- Horizontal arm of a C-arm X-ray stand. It turns ±100° on a floor bearing and carries the column.
- Datum: bearing axis and floor; the column stands toward −x.
- Bearing: seat 52 mm up, M10 screws from below on a 320 mm circle, 280 mm bore for cables. Its fixed toothed rim is 488 mm across.
- Floor screws on 420 and 550 mm circles must stay reachable from above.
- Column: seat 455 mm up; M16 screws at x −1,468 and −1,362, y 0 and ±95; 8 mm dowels at x −1,415, y ±112.
- Gear drive: its carrier hangs 48 mm up from M10 screws at x −440 and −275, y ±110, and stays in place; motor and gears are lifted out upward on a plate of their own.
- A plate closes the arm's underside, 38 mm up, on M8 screws every 210 mm from x −1,480 to −640, y ±134.
- Rear cover: two M4 posts on the end face at x −1,512, y ±75, 250 mm up. The cables leave the arm there and climb behind the column.
- Floor stop: 38 mm wide, 34 mm high, at x +276 in mid-swing.
- The X-ray tube passes above: stay under 106 mm over the bearing's bore.
- Load: 3.5 kN m tilting, 2.4 kN m peak twist.
- 300 a year.

The load has to travel from a column 1.4 m out into a ring only 320 mm across its screws. A hollow grey-iron casting does that in one piece, with 12 mm walls round a single core.

- The disc is 632 mm across, so it covers rim and anchors. Its top is at 86 mm, which leaves 34 mm of solid iron over the seat for the M10 threads.
- Past the disc the arm narrows to 304 mm and rises to about 220 mm, where depth gives stiffness.
- A 348 × 190 mm hatch lets the drive out. It also cuts the load's path, so a 20 mm rib on each side leads into a solid shoulder over the ring.
- Turning the arm brings every floor screw under the hatch or one of the 40 mm holes.
- Two 16 mm lugs meet the floor stop 1.4° past the range.

Apart from holes, only the two seats and the drive's four pads are machined.

Through an open hatch a finger could reach the toothed rim, and fluids the bearing and the drive's plugs. So the casting has four M5 threads for a lid, 12 mm deep, in its top over the ribs, at x −390 and −160, y ±107. They stand square to the sloping top, so that the screws' heads sit flat. The lid is a piece of its own, and is asked of the covers' designer: 3 mm steel, 380 × 230 mm in plan and bent to follow the top, on a rubber seal 10 mm thick, with four M5 × 20 screws. The seal has to be that thick because the cables rise up to 7 mm out of the hatch; over the bore the lid then stays under 105 mm.

CAD program (build123d, mm):

```python
"""Foot."""

import math
from collections import namedtuple
from functools import cache
from build123d import *

ADD = Mode.ADD
CUT = Mode.SUBTRACT
X, Y, Z = Vector(1, 0, 0), Vector(0, 1, 0), Vector(0, 0, 1)
FRONT = Plane(origin=(0, 0, 0), x_dir=X, z_dir=-Y)  # sketches in x and z; its normal is -y


def tan(degrees):
    return math.tan(math.radians(degrees))


def polar(radius, degrees):
    return radius * math.cos(math.radians(degrees)), radius * math.sin(math.radians(degrees))


def at(x, y, z, way=Z):
    """A place whose z axis points along way."""
    way = Vector(way).normalized()
    across = X if abs(way.X) < 0.9 else Y
    return Plane(origin=(x, y, z), x_dir=across - way * across.dot(way), z_dir=way).location


def circle(centre, diameter, count, first=0):
    return [centre * Pos(*polar(diameter / 2, first + 360 * k / count)) for k in range(count)]


def grid(centre, across, along):
    return [centre * Pos(u, v) for u in across for v in along]


def block(x0, x1, y0, y1, z0, z1, mode=ADD):
    add(Solid.make_box(abs(x1 - x0), abs(y1 - y0), abs(z1 - z0), Plane((min(x0, x1), min(y0, y1), min(z0, z1)))), mode=mode)


def rod(places, diameter, z0, z1, mode=ADD):
    """A cylinder along the z axis of each place."""
    one = Solid.make_cylinder(diameter / 2, abs(z1 - z0), Plane((0, 0, min(z0, z1))))
    add([one.moved(p) for p in (places if isinstance(places, list) else [places])], mode=mode)


def bore(places, diameter, z0, z1):
    rod(places, diameter, z0, z1, CUT)


def figure(corners, inset=0.0):
    """A wire through corners (u, v) or (u, v, radius), counter-clockwise, with its sides moved in by inset."""
    edges, ends = [], []
    for before, corner, after in zip(corners[-1:] + corners[:-1], corners, corners[1:] + corners[:1]):
        p = Vector(*corner[:2])
        a, b = (p - Vector(*before[:2])).normalized(), (Vector(*after[:2]) - p).normalized()
        turn = math.atan2(a.cross(b).Z, a.dot(b))
        left = Z.cross(a + b).normalized()
        p += left * (inset / math.cos(turn / 2))
        radius = corner[2] - math.copysign(1, turn) * inset if len(corner) > 2 and corner[2] else 0
        lead = radius * abs(math.tan(turn / 2))
        ends.append((p - a * lead, p + left * math.copysign(radius / math.cos(turn / 2) - radius, turn), p + b * lead))
    for (start, middle, end), following in zip(ends, ends[1:] + ends[:1]):
        if (end - start).length > 1e-6:
            edges.append(Edge.make_three_point_arc(start, middle, end))
        if (following[0] - end).length > 1e-6:
            edges.append(Edge.make_line(end, following[0]))
    return Wire(edges)


def oblong(u0, u1, v0, v1, radius=0):
    return [(u0, v0, radius), (u1, v0, radius), (u1, v1, radius), (u0, v1, radius)]


def prism(corners, plane, w0, w1, inset=0.0):
    return Solid.extrude(plane.offset(w0) * Face(figure(corners, inset)), plane.z_dir * (w1 - w0))


def slab(corners, plane, w0, w1, mode=ADD):
    add(prism(corners, plane, w0, w1), mode=mode)


def turned(profile, place=Location(), mode=ADD):
    """A profile of (radius, z) corners revolved about the place's z axis."""
    add(Solid.revolve(Plane.XZ * Face(figure(profile)), 360, Axis.Z).moved(place), mode=mode)


def drafted(corners, plane, w0, w1, draft, edge=0.0, inset=0.0, past=0.0, slope=0.0):
    """A boss from w0 to w1 that narrows by its draft, with a rounded top edge; the top may rise by slope along v.
    Inset gives the room in a wall of that thickness, which runs past the base."""
    way, side = math.copysign(1, w1 - w0), inset / math.cos(math.radians(draft))
    up = (plane.z_dir * way - plane.y_dir * tan(slope)).normalized()
    top = Plane(origin=plane.origin + plane.z_dir * w1 - up * inset, z_dir=up)
    high = w1 + way * (max(c[1] * tan(slope) for c in corners) + 1 if slope else -inset)
    solid = Solid.make_loft([plane.offset(w) * figure(corners, side + tan(draft) * way * (w - w0)) for w in (w0 - way * past, high)], True)
    if slope:
        solid = solid.split(top, Keep.BOTTOM)
    crown = min(solid.faces(), key=lambda f: abs(top.to_local_coords(f.center()).Z))
    return solid.fillet(edge - inset, crown.edges()) if edge > inset else solid


CAP = "ISO4762"
FLAT = "ISO10642"
POST = "standoff"
PITCH = {3: 0.5, 4: 0.7, 5: 0.8, 6: 1, 8: 1.25, 10: 1.5, 12: 1.75, 16: 2}
STUD = 8  # length of a standoff's thread
Bolts = namedtuple("Bolts", "kind d length grip places sunk", defaults=[0])


def posts(height, places, d=4):
    return Bolts(POST, d, height, 0, places)


def reach(bolts):
    """How far below each place the thread is cut."""
    return math.ceil((STUD if bolts.kind == POST else bolts.sunk + bolts.length) + 1.5 * PITCH[bolts.d])


def tapped(*patterns, through=0):
    """Threads at their major diameter; through is the thickness of a wall that they pass."""
    for b in patterns:
        bore(b.places, b.d, -b.grip, -b.grip - through if through else -reach(b))


DOWEL_D = 8


def dowel_pair(a, b, way):
    """The places of a round and a diamond pin on a joint face; way points out of the piece that they are pressed into."""
    return [Plane(origin=p, x_dir=(Vector(b) - Vector(a)).cross(way), z_dir=way).location for p in (a, b)]


ANCHOR_CIRCLE = 550
RING_CIRCLE = 420
RING_TOP, SEAT_Z, RACE_R, RING_BORE = 47, 52, 190, 280
CARRIER_TOP, DRIVE_PLATE_T = RING_TOP + 1, 10
FOOT_R, FOOT_HALF, FOOT_WALL, FOOT_EDGE, SKIRT_Z, HEEL_Z, DISC_Z = 316, 152, 12, 16, 20, 38, 86
KNEE_X, KNEE_Z, RAMP_X, GUSSET_X, GUSSET_Z = -592, 216, -130, -1097, 222
RISER_BACK = -1512
RISER_FRONT = -1319
RISER_Z = 455
HATCH = oblong(-420, -72, -95, 95, 12)
PAD_T, BAR_T, PAD_D, SEAT_RADII = 26, 16, 25, (RING_BORE / 2 - 12, RACE_R - 4)
SHOULDER_XS, RIB_XS, RIB_YS, RIB_Z = (-260, 40), (-630, -110), (97, 117), SEAT_Z + 2
BELLY_T = 6
BELLY_BOSS = 24
SWIVEL_RANGE, SWIVEL_STOP_R, LUG_WIDE, PLUG_D = (-100, 100), 276, 16, 40
LUG_ANGLES = [limit + math.copysign(7, limit) for limit in SWIVEL_RANGE]  # the foot's two lugs meet the stop 1.4 degrees past the range
PLUG_WAYS = [Pos(*polar(d / 2, a), DISC_Z) for d, a in ((ANCHOR_CIRCLE, -96), (0, 0), (ANCHOR_CIRCLE, 50), (RING_CIRCLE, 30))]
# The hatch's lid is screwed down over the ribs; x, height and slope of the top at each pair of its threads
LID_HOLES = [at(x, y, z, (tan(slope), 0, 1)) for x, z, slope in ((-390, 159.2, 15.7), (-160, 95.2, 12.3)) for y in (-107, 107)]
RING_BOLTS = Bolts(CAP, 10, 35, SEAT_Z - SKIRT_Z, [p for p in circle(at(0, 0, SKIRT_Z, -Z), 320, 12, 15) if p.position.X > -150], 13)
CARRIER_BOLTS = Bolts(CAP, 10, 25, DRIVE_PLATE_T, grid(at(0, 0, CARRIER_TOP - DRIVE_PLATE_T, -Z), (-440, -275), (-110, 110)))
BELLY_BOLTS = Bolts(FLAT, 8, 20, BELLY_T, [at(RISER_BACK + 32 + 210 * k, y, HEEL_Z - BELLY_T, -Z) for k in range(5) for y in (-134, 134)])
RISER_BOLTS = Bolts(CAP, 16, 50, PAD_T, grid(at(0, 0, RISER_Z + PAD_T), (-1468, -1362), (-95, 0, 95)))
RISER_DOWELS = dowel_pair((-1415, -112, RISER_Z), (-1415, 112, RISER_Z), Z)
TIE_HOLES = grid(at(-1415, 0, RISER_Z), [0], (-60, -20, 20, 60))  # for cable ties
FOOT_BAR_Z, RISER_BAR_Z, COVER_X = 250, 610, -1557
REAR_POSTS = posts(RISER_BACK - COVER_X, [at(RISER_BACK, y, z, -X) for z in (FOOT_BAR_Z, RISER_BAR_Z) for y in (-75, 75)])


def foot_plan():
    """The round foot runs out on tangents into the narrow arm."""
    touch = math.degrees(math.atan2(FOOT_HALF, KNEE_X) - math.acos(FOOT_R / math.hypot(KNEE_X, FOOT_HALF)))
    nose = FOOT_R * tan(touch / 2)
    return [(RISER_BACK - 60, -FOOT_HALF), (KNEE_X, -FOOT_HALF, 80), (FOOT_R, -nose, FOOT_R), (FOOT_R, nose, FOOT_R), (KNEE_X, FOOT_HALF, 80),
            (RISER_BACK - 60, FOOT_HALF)]


@cache
def foot_body(inset=0):
    """The foot's outside, or with inset its room; it runs on past the riser's seat and the rear face."""
    top = RISER_Z + 40
    crest = RISER_FRONT + (RISER_FRONT - GUSSET_X) * 40 / (RISER_Z - GUSSET_Z)
    side = [(RISER_BACK - 99, -99), (400, -99), (400, DISC_Z), (RAMP_X, DISC_Z, 400), (KNEE_X, KNEE_Z, 200), (GUSSET_X, GUSSET_Z, 30), (crest, top),
            (RISER_BACK - 99, top)]
    solid = drafted(foot_plan(), Plane.XY, SKIRT_Z, top + 30, 1.1, 0, inset, inset).intersect(prism(side, FRONT, -400, 400, inset)).solid()
    upper = [f for f in solid.faces() if f.normal_at().Z > 0.5 and f.center().Z < RISER_Z]
    flanks = [e for f in solid.faces() if abs(f.normal_at().Z) < 0.1 for e in f.edges()]
    return solid.fillet(max(FOOT_EDGE - inset, 6), [e for f in upper for e in f.edges() if any(e.is_same(k) for k in flanks)])


@cache
def foot_core(stock=0):
    """The foot's room, less the pads, bosses and ribs that stand in it."""
    with BuildPart() as core:
        add(foot_body(FOOT_WALL))
        block(RISER_BACK - 99, RISER_FRONT + 20, -200, 200, RISER_Z - PAD_T, RISER_Z + 99, CUT)
        turned(oblong(*SEAT_RADII, SEAT_Z - stock, 120), mode=CUT)
        shoulder = prism(oblong(*SHOULDER_XS, -400, 400), Plane.XY, RIB_Z, 130)
        add(shoulder.cut(Solid.make_cylinder(RING_BORE / 2, 200), prism(oblong(-400, 0, -RIB_YS[0], RIB_YS[0]), Plane.XY, 0, 200)), mode=CUT)
        for side in (-1, 1):
            block(*RIB_XS, side * RIB_YS[0], side * RIB_YS[1], RIB_Z, 300, CUT)
        bore([Pos(p.position.X, p.position.Y) for p in CARRIER_BOLTS.places], PAD_D, CARRIER_TOP - stock, 300)
        block(RISER_BACK - 99, RISER_BACK + BAR_T, -200, 200, FOOT_BAR_Z - 15, FOOT_BAR_Z + 15, CUT)
        for x in (-760, -1080):  # cross ribs
            block(x - 5, x + 5, -200, 200, 160, 300, CUT)
        for x, y, _ in (p.position for p in BELLY_BOLTS.places):
            slab(oblong(x - BELLY_BOSS / 2, x + BELLY_BOSS / 2, *sorted((y - math.copysign(BELLY_BOSS / 2, y), 1.3 * y)), 11), Plane.XY, 0, HEEL_Z + BELLY_BOSS, CUT)
        for angle in LUG_ANGLES:
            slab(oblong(SWIVEL_STOP_R - 14, FOOT_R + 20, -LUG_WIDE / 2, LUG_WIDE / 2, 5), Plane.XY.rotated((0, 0, angle)), SKIRT_Z + 3, DISC_Z + 20, CUT)
    return core.part


def foot_casting(stock=0):
    with BuildPart() as foot:
        add(foot_body())
        add(foot_core(stock), mode=CUT)
        block(RISER_BACK - 99, RISER_BACK, -200, 200, 0, 600, CUT)
        block(RISER_BACK - 99, 0, -200, 200, RISER_Z + stock, 600, CUT)
        block(RISER_BACK - 99, KNEE_X, -200, 200, 0, HEEL_Z, CUT)
        slab(HATCH, Plane.XY, SKIRT_Z, 300, CUT)
        bore(PLUG_WAYS, PLUG_D, 1, SEAT_Z - DISC_Z)
    return foot.part


@cache
def make_foot():
    with BuildPart() as foot:
        add(foot_casting())
        tapped(RING_BOLTS, CARRIER_BOLTS, BELLY_BOLTS)
        tapped(RISER_BOLTS, through=PAD_T)
        tapped(REAR_POSTS._replace(places=REAR_POSTS.places[:2]), through=BAR_T)
        bore(RISER_DOWELS, DOWEL_D, 0, -PAD_T)
        bore(TIE_HOLES, 6.6, 0, -PAD_T)
        bore(LID_HOLES, 5, 1, -12)  # M5 threads
    return foot.part


result = make_foot()
```
